- Connector housing on top of a hanging robot's head plate. The motors' cables end here. 60 a year, in a dusty hall.
- Datum: the plate's top; x along the hood, y across, from its middle.
- M4 threads in the plate at (−78, 27), (−46, −27), (9, −27) and (72, 0).
- Cables come up from 20 mm wide channels that end near (−59, −2), (−56, 1) and (13, 1). In each, a rubber dam round the cables keeps dust out. It is 12 mm long, its middle lies 34 mm before the channel's end, at (−59, 32), (−78, −25) and (30, −28) in turn, and the housing's floor must cover it and press it down.
- Toward +y: four sockets with M20 × 1.5 feet and 26 mm bodies, at least 36 mm apart, and one with an M16 × 1.5 foot.
- Toward −y: two M12 × 1.5 cable glands. At the +x end: three M12 × 1 push buttons, 20 mm apart.
- Inside: a 44 × 60 mm circuit board at (57, 0), on four M3 screws 36 × 52 mm apart, and an M4 earth screw.
- Room: 200 × 95 × 60 mm. It must open from above for wiring, and seal against dust.

Ten threaded fittings sit in the walls, so the walls decide the process. In 2 mm sheet an M20 × 1.5 foot would find little more than one turn of thread and need a nut inside. I mill a tub from 6061 bar with 8 mm walls, which gives five turns and no seams to seal.

Sockets at 38 mm pitch, and the M16 one beside them, set the length of 188 mm. The width is 84 mm and the height 48 mm. Inner corners of 8.5 mm radius let a stout cutter reach the floor, 39 mm down.

The 9 mm floor takes the threads for the board and the earth screw. A window of 104 × 42 mm in it opens over all three channel ends, and the floor left round it is bedded on the plate in sealant and presses on the three dams. The top rim is flat and 8 mm wide, with eight M3 threads for a lid and gasket.

The part in CadQuery (millimetres):

```python
"""Hood."""

import cadquery as cq

PITCH = {3: 0.5, 4: 0.7, 5: 0.8, 6: 1, 8: 1.25, 10: 1.5, 12: 1.75}
CLEARANCE = {3: 3.4, 4: 4.5, 5: 5.5, 6: 6.6, 8: 9}
HOOD_L = 188
HOOD_W = 84
HOOD_H = 48
HOOD_T = 8
HOOD_FLOOR = 9
HOOD_R = 4
HOOD_INNER_R = 8.5
HOOD_WINDOW = (104, 42, 10)
HOOD_WINDOW_AT = (-26, 4)
HOOD_SCREWS = [(-78, 27), (-46, -27), (9, -27), (72, 0)]
HOOD_LID_THREAD = 6
SOCKET_XS = (-74, 2, -36, 40)
SOCKET_Z = 29
SOCKET_M = 20
SUPPLY_X = 71
SUPPLY_M = 16
BUTTON_YS = (-20, 0, 20)
BUTTON_Z = 34
BUTTON_M = 12
GLAND_XS = (22, 46)
GLAND_Z = 38
GLAND_M = 12
HOOD_EARTH = (-22, -27)
BOARD_AT = (57, 0)
BOARD_HOLES = (36, 52)
BOARD_THREAD = 6.5


def corners_of(length, width):
    return [(x * length / 2, y * width / 2) for x in (-1, 1) for y in (-1, 1)]


HOOD_LID_SCREWS = corners_of(HOOD_L - HOOD_T, HOOD_W - HOOD_T) + corners_of((HOOD_L - HOOD_T) / 3, HOOD_W - HOOD_T)
BOARD_SCREWS = [(BOARD_AT[0] + x, BOARD_AT[1] + y) for x, y in corners_of(*BOARD_HOLES)]


def drilled(body, face, points, diameter, depth):
    return body.copyWorkplane(face).pushPoints(points).hole(diameter, depth)


def tapped(body, face, points, size, depth, blind=True):
    """A metric thread; a blind one is drilled two and a half pitches deeper."""
    body = drilled(body, face, points, size, depth)
    if blind:
        body = drilled(body, face, points, round(size - PITCH[size], 1), depth + 2.5 * PITCH[size])
    return body


FLOOR_FACE = cq.Workplane("XY", origin=(0, 0, HOOD_FLOOR))
RIM_FACE = cq.Workplane("XY", origin=(0, 0, HOOD_H))
SOCKET_FACE = cq.Workplane("ZX", origin=(0, HOOD_W / 2, 0))
GLAND_FACE = cq.Workplane("XZ", origin=(0, -HOOD_W / 2, 0))
BUTTON_FACE = cq.Workplane("YZ", origin=(HOOD_L / 2, 0, 0))
HOOD_WALL_THREAD = HOOD_T + HOOD_INNER_R / 2


def rounded_block(length, width, radius, height):
    return cq.Workplane("XY").rect(length, width).extrude(height).edges("|Z").fillet(radius)


def make_hood():
    room = rounded_block(HOOD_L - 2 * HOOD_T, HOOD_W - 2 * HOOD_T, HOOD_INNER_R, HOOD_H)
    window = rounded_block(*HOOD_WINDOW, HOOD_FLOOR)
    hood = (
        rounded_block(HOOD_L, HOOD_W, HOOD_R, HOOD_H)
        .cut(room.translate((0, 0, HOOD_FLOOR)))
        .cut(window.translate((*HOOD_WINDOW_AT, 0)))
    )
    hood = drilled(hood, FLOOR_FACE, HOOD_SCREWS, CLEARANCE[4], HOOD_FLOOR)
    hood = tapped(hood, FLOOR_FACE, BOARD_SCREWS, 3, BOARD_THREAD)
    hood = tapped(hood, FLOOR_FACE, [HOOD_EARTH], 4, HOOD_FLOOR, blind=False)
    hood = tapped(hood, RIM_FACE, HOOD_LID_SCREWS, 3, HOOD_LID_THREAD)
    for face, points, size in (
        (SOCKET_FACE, [(SOCKET_Z, x) for x in SOCKET_XS], SOCKET_M),
        (SOCKET_FACE, [(SOCKET_Z, SUPPLY_X)], SUPPLY_M),
        (GLAND_FACE, [(x, GLAND_Z) for x in GLAND_XS], GLAND_M),
        (BUTTON_FACE, [(y, BUTTON_Z) for y in BUTTON_YS], BUTTON_M),
    ):
        hood = tapped(hood, face, points, size, HOOD_WALL_THREAD, blind=False)
    return hood


result = make_hood()
```
